Lower half of the suction fan's casing in a flat floor robot. It gathers the air from the impeller and sends it out at the rear.

Datum: floor under the robot's centre; x right, y forward, z up; mm.
- Impeller: 58 across, axis at (0, −84), z 15 to 23, clockwise seen from above, 11,500 rpm, 3 litres a second. Air enters from above.
- Upper half: a flat plate that lies on z 23.8. Its front flange hangs down to z 19.5 ahead of the casing, with its rear face at y = −44.1 and a cove of 0.6 mm radius where it meets the plate.
- Chassis: floor at z 12.5; bosses for 2.6 screws at (38, −56), (−31, −53) and (−38, −98.5), tops at z 21.8. The screws clamp both halves.
- Exhaust chamber: behind y = −104.3. Its side walls turn inward at the front and end at x = ±47.5. Between these ends the front is open, and exhaust air must not get back into the robot.
- Quantity: 50,000 a year.

Only 11.3 mm lie between the chassis's floor and the upper plate, so the casing grows sideways, not upward.

The wall is a spiral of four arcs. Its gap to the impeller is about 2.4 mm at the tongue and widens to 12 mm at the outlet, as more air joins the stream. The outlet faces the rear on the right. It is about 22 × 9.6 mm, which 3 litres a second pass at 14 m/s.

A tray of this shape, open at the top, is a simple moulding. ABS will do: the pressure is small and nothing touches the impeller. The floor is 1.5 mm thick and stays 0.8 mm under the impeller; the walls are 1.6 mm, with 0.6° of draft.

Two wings, 94.4 mm from tip to tip, run across just behind the chamber's front edge. They close its open front to within 0.5 mm of each side wall. Three ears 2 mm thick lie on the bosses, level with the rim, so the upper half's ears clamp them.

In front, the upper half's flange clears the wall by 0.1 mm, but the cove at its root would strike a sharp rim and hold the plate up by 0.3 mm. The rim's outer edge therefore has a bevel there, 0.6 mm at its deepest. It is straight, like the flange, and runs out on the curved wall at about x = −5 and 8; 1 mm of the rim's width is left to seal.

The part in FreeCAD (millimetres):

```python
"""Fan scroll."""

import math
import FreeCAD as App
import Part
from FreeCAD import Vector

WALL = 2
THIN_WALL = 1.6
LEAST_DRAFT, WINDOW_DRAFT = 0.6, 3  # the last on the edges of windows, along which the mould's halves shut on each other
THIN_COVE = THIN_WALL / 2
CLEAR = 2.9
PANEL_FRONT = -104.3
FAN_Y = -84
R_VOLUTE = 41
VOLUTE_STEP = 2.8
EXIT_X = 18.8
EXIT_Y = -110
SCROLL_LOW = 12.7
SCROLL_FLOOR = 14.2
SCROLL_TOP = 23.8
RIM_BEVEL = 0.6  # clears the cove at the root of the upper half's flange
FAN_SCREWS = [(38, -56), (-31, -53), (-38, -98.5)]
UP = Vector(0, 0, 1)


def tan(degrees):
    return math.tan(math.radians(degrees))


def rectangle(x0, x1, y0, y1, z):
    return Part.makePolygon([Vector(x0, y0, z), Vector(x1, y0, z), Vector(x1, y1, z), Vector(x0, y1, z), Vector(x0, y0, z)])


def strip(start, end, wide, z0, z1):
    """A rib with round ends between two points."""
    start, end = Vector(*start, z0), Vector(*end, z0)
    along = (end - start).normalize() * (wide / 2)
    side = Vector(-along.y, along.x, 0)
    outline = Part.Wire([
        Part.LineSegment(start - side, end - side).toShape(),
        Part.Arc(end - side, end + along, end + side).toShape(),
        Part.LineSegment(end + side, start + side).toShape(),
        Part.Arc(start + side, start - along, start - side).toShape(),
    ])
    return Part.Face(outline).extrude(Vector(0, 0, z1 - z0))


def drafted(x0, x1, y0, y1, z0, z1, draft):
    """A block drawn from z0 down to z1, narrowing on the way."""
    inset = (z0 - z1) * tan(draft)
    return Part.makeLoft([rectangle(x0, x1, y0, y1, z0),
                          rectangle(x0 + inset, x1 - inset, y0 + inset, y1 - inset, z1)], True, True)


def rounded_end(solid, z, radius):
    """The solid with the rim of its end at that level rounded."""
    return solid.makeFillet(radius, [e for e in solid.Edges if abs(e.CenterOfMass.z - z) < 0.01])


def volute(grow, z0, z1):
    """Four arcs about the corners of a small square, and a straight outlet to the rear, narrowing from z0 down to z1."""
    a, r = VOLUTE_STEP / 2, R_VOLUTE - VOLUTE_STEP / 2 + grow
    high = z0 - z1
    inset = high * tan(LEAST_DRAFT)
    centres = [(a, FAN_Y - a), (a, FAN_Y + a), (-a, FAN_Y + a), (-a, FAN_Y - a)]
    r_last = r - 3 * VOLUTE_STEP
    last = math.degrees(math.acos((centres[3][1] - EXIT_Y) / r_last))
    parts = [Part.makeBox(2 * a, 2 * a, high, Vector(-a, FAN_Y - a, z1))]
    for k, centre in enumerate(centres):
        radius = r - k * VOLUTE_STEP
        base = Vector(*centre, z1)
        sector = Part.makeCone(radius - inset, radius, high, base, UP, 90 if k < 3 else last)
        parts.append(sector.rotated(base, UP, 90 * k))

    # The wall turns about the inner corner where the last arc meets the outlet.
    x = centres[3][0] + r_last * math.sin(math.radians(last))
    profile = Part.makePolygon([
        Vector(x, EXIT_Y, z0), Vector(x, EXIT_Y + r_last, z0), Vector(x, EXIT_Y + r_last, z1),
        Vector(x, EXIT_Y + inset, z1), Vector(x, EXIT_Y, z0)])
    parts.append(Part.Face(profile).revolve(Vector(x, EXIT_Y, z0), UP, last))

    parts.append(Part.makeLoft([
        rectangle(x, R_VOLUTE + grow, EXIT_Y, FAN_Y - a, z0),
        rectangle(x, R_VOLUTE + grow - inset, EXIT_Y + inset, FAN_Y - a, z1)], True, True))
    return parts[0].multiFuse(parts[1:]).removeSplitter()


def fan_ears(z0, z1):
    ears = []
    for at in FAN_SCREWS:
        way = Vector(-at[0], FAN_Y - at[1], 0).normalize() * 7
        ears.append(strip(at, (at[0] + way.x, at[1] + way.y), 7.4, z0, z1))
    return ears


def scroll_outlet():
    return drafted(EXIT_X, R_VOLUTE + 0.4, EXIT_Y - 4, EXIT_Y + 2, SCROLL_TOP, SCROLL_FLOOR, WINDOW_DRAFT)


wing = PANEL_FRONT - 1
front = FAN_Y + R_VOLUTE - VOLUTE_STEP + THIN_WALL  # the rim's foremost point

scroll = volute(THIN_WALL, SCROLL_TOP, SCROLL_LOW).multiFuse([
    *fan_ears(SCROLL_TOP - WALL, SCROLL_TOP),
    drafted(-94.4 / 2, 94.4 / 2, wing - 1.7 / 2, wing + 1.7 / 2, SCROLL_TOP, SCROLL_LOW, LEAST_DRAFT),  # the wings close the exhaust chamber
]).removeSplitter()

scroll = scroll.cut(scroll_outlet())
scroll = scroll.cut(rounded_end(volute(0, SCROLL_TOP, SCROLL_FLOOR), SCROLL_FLOOR, THIN_COVE))
for at in FAN_SCREWS:
    scroll = scroll.cut(Part.makeCylinder(CLEAR / 2, WALL, Vector(*at, SCROLL_TOP - WALL)))

# The rim's bevel is straight, like the flange, and runs out on the curved wall.
bevel = Part.makePolygon([
    Vector(-6, front - RIM_BEVEL - 1, SCROLL_TOP + 1),
    Vector(-6, front + 1, SCROLL_TOP - RIM_BEVEL - 1),
    Vector(-6, front + 1, SCROLL_TOP + 1),
    Vector(-6, front - RIM_BEVEL - 1, SCROLL_TOP + 1),
])
scroll = scroll.cut(Part.Face(bevel).extrude(Vector(15, 0, 0)))

result = scroll.removeSplitter()
Part.show(result)
```
